Driven gear of a small quadcopter rotor, turning at up to 4,850 rpm close to the floor, in dust and grass. Heights are from the shaft's lower end.

- Ratio 6:1 with a brass pinion: 11 teeth, module 0.4, 20 degrees, profile shift +0.3, at 15.45 mm centres. The pinion's teeth span 3.0 to 6.5 mm.
- Shaft: Ø3, knurled at its lower end; the gear is fixed to it for good.
- Bearing above: face at 7.1 mm. Touch only its inner ring, and stay within Ø5.1 there.
- Torque 20 mN m at peak. The rotor's lift, 1.3 N, passes up through the gear into that inner ring.
- Room: radius 14.5 mm.
- Runs without oil, quietly, and as light as possible.
- 240,000 a year.

Dry running against brass suits acetal, and moulding gives teeth and bore in one half of the tool, so they stay concentric. The ratio sets 66 teeth. I shift them by −0.3 to balance the pinion's +0.3, which leaves the centres at the nominal 15.4 mm plus 0.05 for backlash. The tip diameter is 27 mm.

Peak torque puts 20/13.2 = 1.5 N on the teeth. On a face 2.5 mm wide that is about 4 MPa at the root, so the face stays narrow and lies wholly within the pinion's.

Strength isn't the limit, so mass can go. The web is 1 mm thick with six windows.

The bore is 2.92 mm for a press fit, and a Ø6 hub below helps to lengthen it to 7.1 mm, since a 2.5 mm disc alone would wobble on its shaft. Above, a collar of about Ø4.7 carries the lift to the bearing's inner ring and clears the outer one.

The part in FreeCAD (millimetres):

```python
"""Main gear, drawn the way up it runs. z = 0 is the floor; the shaft's lower end, from which the brief measures, is at z = 22.5."""

import math
import FreeCAD as App
import Part
from FreeCAD import Vector

THIN_WALL = 1
DRAFT = 1
LEAD_IN, ROOT_FILLET = 0.3, 0.4
MODULE = 0.4
GEAR_TEETH = 66
SHIFT = 0.3
BACKLASH = 0.035
PRESSURE_ANGLE = 20
GEAR_Z, GEAR_FACE, GEAR_HUB_D, GEAR_COLLAR_D, GEAR_RIM_R, GEAR_WINDOWS = 26, 2.5, 6, 4.6, 11.2, 6
SHAFT_D = 3
SHAFT_Z0 = 22.5
GEAR_GRIP = 0.08
DECK_Z = 29.6


def turned(x, y, angle):
    a = math.radians(angle)
    return Vector(x * math.cos(a) - y * math.sin(a), x * math.sin(a) + y * math.cos(a), GEAR_Z)


def peg(d, root, tip, draft=DRAFT):
    """A boss or core pin of diameter d at height root, which tapers toward height tip."""
    length = abs(tip - root)
    return Part.makeCone(d / 2, d / 2 - length * math.tan(math.radians(draft)), length,
                         Vector(0, 0, root), Vector(0, 0, tip - root))


def mouth(d, z, inward):
    """The lead-in of a bore of diameter d that opens at height z."""
    return peg(d + 2 * LEAD_IN, z, z + inward * LEAD_IN, 45)


def rounded_at(solid, z, radius):
    return solid.makeFillet(radius, [e for e in solid.Edges if abs(e.CenterOfMass.z - z) < 0.01])


def tip_radius(teeth, shift):
    return MODULE * (teeth / 2 + 1 + shift)


def gear_section(teeth, shift):
    """Involute teeth, the first one on +x."""
    pressure, pitch = math.radians(PRESSURE_ANGLE), MODULE * teeth / 2
    base, tip = pitch * math.cos(pressure), tip_radius(teeth, shift)
    root = tip - 2.25 * MODULE
    involute = lambda a: math.tan(a) - a
    thick = MODULE * (math.pi / 2 + 2 * shift * math.tan(pressure)) - BACKLASH
    half = lambda r: math.degrees(thick / 2 / pitch + involute(pressure) - involute(math.acos(base / r)))
    flank = (root, (root + tip) / 2, tip)
    step, edges = 360 / teeth, []
    for a in (step * k for k in range(teeth)):
        for points in (
            [turned(r, 0, a - half(r)) for r in flank],
            [turned(tip, 0, a + s * half(tip)) for s in (-1, 0, 1)],
            [turned(r, 0, a + half(r)) for r in reversed(flank)],
            [turned(root, 0, a + t) for t in (half(root), step / 2, step - half(root))],
        ):
            edges.append(Part.Arc(*points).toShape())
    return Part.Face(Part.Wire(edges))


teeth, top, dish, bore = gear_section(GEAR_TEETH, -SHIFT), GEAR_Z + GEAR_FACE, (GEAR_FACE - THIN_WALL) / 2, SHAFT_D - GEAR_GRIP

gear = teeth.extrude(Vector(0, 0, GEAR_FACE))
for face, web in ((GEAR_Z, GEAR_Z + dish), (top, top - dish)):
    gear = gear.cut(rounded_at(peg(2 * GEAR_RIM_R, face, web, draft=15), web, ROOT_FILLET))
gear = gear.multiFuse([peg(GEAR_HUB_D, GEAR_Z + dish, SHAFT_Z0), peg(GEAR_COLLAR_D + 0.2, top - dish, DECK_Z)]).removeSplitter()

corners = [(-2, -1.4), (2, -2.8), (2, 2.8), (-2, 1.4), (-2, -1.4)]
outline = Part.makePolygon([Vector(GEAR_RIM_R - 3.6 + x, y, GEAR_Z) for x, y in corners])
window = Part.Face(outline).extrude(Vector(0, 0, GEAR_FACE))
window = rounded_at(window, GEAR_Z + GEAR_FACE / 2, 0.7)
for k in range(GEAR_WINDOWS):
    gear = gear.cut(window.rotated(Vector(0, 0, 0), Vector(0, 0, 1), k * 360 / GEAR_WINDOWS))

gear = gear.cut(Part.makeCylinder(bore / 2, DECK_Z - SHAFT_Z0, Vector(0, 0, SHAFT_Z0)))
gear = gear.cut(mouth(bore, SHAFT_Z0, 1))

result = gear
Part.show(result)
```
